A toothed belt runs under a housing that is open at the back. Two openings there need closing against fingers and paint, preferably with one design.

For each opening, the datum is the midpoint between two M4 threads, 30 apart, in the deck.
- First opening: 25.5 to each side.
- Second opening: 35.5 to each side; its right side can move 3 each way. An M6 bolt crosses it 10 in front of the threads and 46 up; its head and nut stand about 5 in from the two sides. Both sides end 16 in front of the threads.
- The housing's roof is 69.8 above the deck. Its rear edge lies 17 in front of the threads, or further back.
- The pulley's rim turns 25 in front of the threads.

Quantity: 240 a year, 120 for each opening.

Each opening has its own angle of 2 mm 5052, laser-cut and folded once. A single design would close only the first.

The narrower one sets its screen's width: 51 less 1 mm a side gives 49. In the wider one the same screen would leave 11 mm at each side, or 14 at the right when that side moves out, past the bolt's head and nut. That would let a finger through to the belt, which is too high a price for a single piece.

So the second opening has a wider screen. Its foot is 66 wide, from 34.5 left of the datum to 31.5 right, and so stays 1 mm clear of the right side when that moves in. Its bend is just as wide, since a press can't fold what has no foot behind it. From 5 mm above the deck, its upright is 80 wide, from 38.5 left to 41.5 right, and laps 3 mm over both sides from the front, even when the right one moves out. For that, its outer face stands at 21: its back is then 3 mm in front of the sides, and its face 4 mm from the pulley's rim. Beside the bend, under the laps, a gap 5 mm high and at most 7 wide stays open: too small for a finger.

In the first opening, the upright's outer face stands 18 in front of the threads. There it reaches under the roof's edge and keeps 7 mm from the pulley's rim. In the second, the upright's back passes 6 mm in front of the M6 bolt. Each is 69 high, 0.8 short of the roof, so the housing slides over it.

Each foot runs 8 mm behind its two 4.5 mm holes, which lie 30 apart.

The model, in CadQuery:

```python
"""Belt screens, one for each opening."""

import cadquery as cq

CLEAR = {3: 3.4, 4: 4.5, 5: 5.5, 6: 6.6, 8: 9}
SCREEN_W = 49
SCREEN_H = 69
SCREEN_FACE = 18
SCREEN_HOLES = (-15, 15)
FRAME_T = 2


def setback(t):
    """The outside radius: a square bend starts so far from the flange's outside."""
    return 2 * t


def make_belt_screen():
    """Shuts the housing's first opening. The origin is the brief's datum, and -y is the front."""
    outside = setback(FRAME_T)
    front, inner = -SCREEN_FACE, -SCREEN_FACE + FRAME_T
    bend = front + outside
    return (
        cq.Workplane("YZ")
        .moveTo(8, 0)
        .lineTo(bend, 0)
        .tangentArcPoint((front, outside), relative=False)
        .lineTo(front, SCREEN_H)
        .lineTo(inner, SCREEN_H)
        .lineTo(inner, outside)
        .tangentArcPoint((bend, FRAME_T), relative=False)
        .lineTo(8, FRAME_T)
        .close()
        .extrude(SCREEN_W / 2, both=True)
        .edges("(|Z and >Y) or (|Y and >Z)")
        .fillet(2)
        .copyWorkplane(cq.Workplane("XY"))
        .pushPoints([(x, 0) for x in SCREEN_HOLES])
        .circle(CLEAR[4] / 2)
        .cutBlind(FRAME_T)
    )


result = make_belt_screen()
```
